A vehicle's sheet shell has its four upright corners cut off at 45 degrees. This part closes one of them.

- The cut takes 95 mm off each side, so the flat is 134.4 mm wide.
- From the deck the walls rise 355 mm. Above that all faces lean inward, and reach the roof 90 mm higher.
- The roof is a rectangle. Its corner point lies 67.2 mm inward from the flat, on the flat's middle.
- The neighbouring 2 mm panels end 0.85 mm short of the shared edges, for an outside corner weld that is ground flush.
- The shell is lifted off as one piece; the corners help to keep it square.
- Sun, rain and gravel, and a visible painted face. 400 a year.

With no press tools, the corner has to come from flat sheet and a straight bend. It is 2 mm DC01, like the panels it is welded to, laser cut and bent once with a 3 mm inside radius.

Below the bend it is a plain strip, 132.7 mm wide: the flat less 0.85 mm at each edge for the weld.

Above, the faces close in on the roof's single corner point, so the sheet tapers to a triangle that leans 37 degrees inward. The laser cuts the taper in the blank. The tip stops about 5 mm short of the point.

The part in CadQuery (millimetres):

```python
"""Corner panel: X outward from the flat's outer face, Y up from the deck, Z along the flat from its middle."""

import math
import cadquery as cq

CORNER = 95
DECK_Z = 440
SKIN_T, SKIN_R, SHOULDER_Z, ROOF_Z = 2, 3, 795, 885
WALL_H, SHOULDER_H = SHOULDER_Z - DECK_Z, ROOF_Z - SHOULDER_Z
SEAM = 0.85


def toward(a, b, distance):
    """The point at that distance from a, on the line to b."""
    share = distance / math.dist(a, b)
    return a[0] + share * (b[0] - a[0]), a[1] + share * (b[1] - a[1])


half, apex = CORNER / math.sqrt(2), (-CORNER / math.sqrt(2), WALL_H + SHOULDER_H)
slope = math.dist(apex, (0, WALL_H))
facet = cq.Plane(origin=(0, WALL_H, 0), xDir=(apex[0], SHOULDER_H, 0), normal=(SHOULDER_H, -apex[0], 0))

bend = math.atan2(half, SHOULDER_H)
top = toward(apex, (0, WALL_H), 5)
inner_top = (top[0] - SKIN_T * math.cos(bend), top[1] - SKIN_T * math.sin(bend))
inner_bend = (-SKIN_T, WALL_H - SKIN_T * math.tan(bend / 2))

corner = (
    cq.Workplane("XY")
    .workplane(offset=-(half - SEAM))
    .polyline([(0, 0), (0, WALL_H), top, inner_top, inner_bend, (-SKIN_T, 0)])
    .close()
    .extrude(2 * (half - SEAM))
    .edges(cq.selectors.NearestToPointSelector((0, WALL_H, 0)))
    .fillet(SKIN_R + SKIN_T)
    .edges(cq.selectors.NearestToPointSelector((*inner_bend, 0)))
    .fillet(SKIN_R)
)

# the shoulder narrows to the roof's corner
side = (
    cq.Workplane(facet)
    .polyline([(2, half - SEAM), (2, half - SEAM - 1.2), (slope - SEAM / half * slope, 0), (slope, half)])
    .close()
    .extrude(2 * SKIN_T, both=True)
)

result = corner.cut(side).cut(side.mirror("XY"))
```
